Two neighbouring pawls in a mechanical hand need one spring between them that keeps both against their teeth, yet lets either move alone. It fastens with a single 2.2 x 9.5 mm screw to a flat seat on a block 11.1 mm wide. The seat is sunk between two side walls, 8.4 mm apart and up to 2 mm high, which keep the spring from turning about its screw.

Use the screw's axis at the seat as datum. The pawl tails are 7 mm wide, centred 9.35 mm to either side, and are touched 34.5 mm toward the wrist. At rest the contact points stand 3.7 mm above the seat's plane; release lifts them about 2.2 mm more. Each tail wants roughly 1 N at rest. The pawls' bodies lie under the spring on the way, and so do the lugs of their pin, which rise to 1.8 mm above the seat's plane about 12 mm from the screw. It stays bent for years, at room temperature, and technicians must be able to renew it. We need 40 a year.

Standing bent for years is what rules out PLA; PETG bears more strain. Printed flat, its beads run unbroken along the arms, which is the way they bend.

The root is a block 8 by 8 mm and 4 mm thick, so the screw clamps something solid and still has 5.5 mm of thread in the seat. From there the spring thins to 1.9 mm, kept on the side away from the seat, so that it passes over the pawls. The unbent feet then lie 2.1 mm above the seat's plane, and tightening the screw bends them 1.6 mm to meet the tails. That is the preload, and I expect about 1 N from it, to be tested.

A 1.4 mm slit separates the arms, so one pawl can click without the other. The arms taper toward the feet, which spreads the bending along them, and a 6 mm radius blends them into the root. The feet turn outward across the full width of both tails.

CAD program (build123d, mm):

```python
"""Forked spring. Two tapered arms with outward feet, about the screw in its thick root, where the slit ends too; the screw's axis is at x = z = 0, the seat's plane is y = 4, the face under the screw's head is y = 0, and the wrist lies toward -z. It is drawn as printed, unbent."""

from build123d import *

SCREW_CLEAR_D = 2.4
PITCH = 18.7
PAWL_W = 7
FORK_W, FORK_SLIT, FORK_ARM_W, FORK_T, FORK_L, FOOT_W = 13.6, 1.4, 2.6, 1.9, 34.5, 3.4
FORK_ROOT_W, FORK_ROOT_L, FORK_ROOT_T, FORK_RAMP_L, FORK_BLEND_R = 8, 8, 4, 3.5, 6

root, tang, half = FORK_ROOT_L / 2, FORK_ROOT_W / 2, FORK_W / 2
shoulder, ankle = -root - FORK_RAMP_L, FOOT_W / 2 - FORK_L
with BuildPart() as spring:
    with BuildSketch(Plane.XZ) as outline:
        toe, arm = (PITCH + PAWL_W) / 2, FORK_SLIT / 2 + FORK_ARM_W
        Polygon((0, root), (0, ankle - FOOT_W), (toe, ankle - FOOT_W), (toe, ankle), (arm, ankle), (half, shoulder), (tang, -root), (tang, root), align=None)
        mirror(about=Plane.YZ)
        fillet([v for v in outline.vertices() if abs(v.X) > 1], FORK_T / 2)
        with Locations((0, -FORK_L)):
            SlotOverall(2 * (FORK_L + shoulder) + FORK_RAMP_L, FORK_SLIT, rotation=90, mode=Mode.SUBTRACT)
        Circle(SCREW_CLEAR_D / 2, mode=Mode.SUBTRACT)
    extrude(amount=FORK_ROOT_T, dir=(0, 1, 0))
    with BuildSketch(Plane.YZ) as thinning:
        Polygon((FORK_ROOT_T, -root), (FORK_T, shoulder), (FORK_T, -FORK_L - FOOT_W), (FORK_ROOT_T, -FORK_L - FOOT_W), align=None)
        fillet(thinning.vertices().sort_by_distance((FORK_T, shoulder))[0], FORK_BLEND_R)
    extrude(amount=PITCH, both=True, mode=Mode.SUBTRACT)

result = spring.part
```
